One fixed shaft carries a small robot arm's shoulder. It stands between two side plates with inner faces 142 mm apart, each with a 6.1 mm hole for an M6 screw on the axis. Four hubs swing on it, up to 30° a second, in bronze bushes 19.8 mm long whose bores measure about 11.975 mm once pressed in. From the middle, the hubs sit at +58.5, +30.5, −38.5 and −58.5 mm. At peak, chains pull the two inner ones with 1,100 N each the same way, and the outer pair pushes back. Oil is the only lubricant. One is needed a year.

Taking the two inner pulls alone is the safe case, since the outer hubs relieve the shaft. Between supports 142 mm apart they bend it by 1,038 N × 40.5 mm = 42 N·m. At 11.94 mm diameter that is 42,000 / 167 = 250 MPa. It calls for a medium-carbon steel, so I take C45; plain S235 would yield.

The diameter comes from the bushes: 11.94 mm in an 11.975 mm bore leaves 0.035 mm for oil. The whole length is ground, because four bushes run on it and have to slide over it at assembly. The shaft is faced to 142 mm, so it also sets the distance between the side plates. Each end has an M6 thread 12 mm deep, which clamps the plate against the shaft's face and keeps it from turning. Chamfers of 0.5 mm lead the bushes on.

The part in build123d (millimetres):

```python
"""Shoulder shaft."""

from build123d import *

BODY_IN = 71
SHAFT_D = 12
THREAD_PITCH = {2: 0.4, 3: 0.5, 4: 0.7, 5: 0.8, 6: 1, 8: 1.25, 10: 1.5}
DOWN = (Align.CENTER, Align.CENTER, Align.MAX)
FLIP = Rot(180, 0, 0)


def drilled(d, depth, places):
    """Holes from faces whose outward normal is each place's z."""
    with Locations(*places):
        Cylinder(d / 2, depth, align=DOWN, mode=Mode.SUBTRACT)


def tapped(d, depth, places):
    """Blind threads, drilled three pitches deeper."""
    drilled(d, depth, places)
    drilled(d - THREAD_PITCH[d], depth + 3 * THREAD_PITCH[d], places)


def turned(steps, bores=(), start=0, edge=0.4):
    """Half section about z. Steps and bores run upward from start as (diameter, length); a third figure is that step's own chamfer."""
    def run(stack):
        z, points = start, []
        for d, long, *own in stack:
            points += [(d / 2, z, *(own or [edge])), (d / 2, z + long, *(own or [edge]))]
            z += long
        return points

    corners = run(steps) + run(bores or [(0, sum(s[1] for s in steps))])[::-1]
    points = []
    for a, b, c in zip(corners[-1:] + corners, corners, corners[1:] + corners[:1]):
        here, back, on = Vector(b[:2]), Vector(a[:2]) - Vector(b[:2]), Vector(c[:2]) - Vector(b[:2])
        size = min(b[2], 0.35 * back.length, 0.35 * on.length) if b[2] <= edge else b[2]
        broken = b[0] > 0 and on.cross(back).Z > 0 and size > 0.1
        points += [here + back.normalized() * size, here + on.normalized() * size] if broken else [here]
    with BuildSketch(Plane.XZ) as section:
        Polygon(*points, align=None)
    return section.sketch


half = BODY_IN

with BuildPart() as shaft:
    revolve(turned([(SHAFT_D - 0.06, 2 * half)], start=-half, edge=0.5), Axis.Z)  # a bush closes by 0.025 when it is pressed in
    tapped(6, 12, [Pos(0, 0, half), Pos(0, 0, -half) * FLIP])

result = shaft.part
```
